When a granulator's hopper is tipped open for cleaning, it leans on a 35 mm square steel post, and this part fixes that post to the machine's steel deck. From the post's axis at deck level, M8 threads lie 46 mm in front and 46 mm behind, the flat surface ends 28 mm to the left, and a motor cowl begins 32 mm to the right. The hopper presses on the post 352 mm up, with an estimated 210 N downward, 21 mm right of that axis, and 21 N rearward, and harder if it is let fall; the machine is built 300 times a year and stands indoors.

A flat plate of S235 does this job: it welds to the steel post and is simply cut by laser.

It is 120 mm long, fore and aft, because the hopper pushes that way. The push tips the post with 21 × 352 = 7,400 N mm. About the plate's rear edge, 106 mm from the front screw, that is at most 70 N on the screw, since the downward load helps to hold the plate. At 6 mm thick, the plate sees 70 × 28.5/(40 × 6²/6) = 8 MPa at the post's front face, which leaves plenty for a hopper that is let fall.

The width of 40 mm leaves 2.5 mm on each side of the post for a weld, and keeps the plate 12 mm from the motor cowl. The downward load passes 1 mm outside its right edge, which the screws hold with about 210 × 1/20 = 10 N. Two 9 mm holes, 92 mm apart, take the M8 screws. The corners are rounded to 5 mm.

CAD program (OpenSCAD, mm):

```openscad
// Rest foot.

$fn = 96;

eps = 0.01;

SIDES = [-1, 1];
CLEAR_8 = 9;
POST_FOOT_L = 120;
POST_FOOT_W = 40;
POST_FOOT_T = 6;
POST_PITCH = 92;
CORNER_R = 5;

difference() {
    linear_extrude(POST_FOOT_T)
        offset(r = CORNER_R)
            square([POST_FOOT_W - 2 * CORNER_R, POST_FOOT_L - 2 * CORNER_R], center = true);

    for (s = SIDES)
        translate([0, s * POST_PITCH / 2, -eps])
            cylinder(d = CLEAR_8, h = POST_FOOT_T + 2 * eps);
}
```
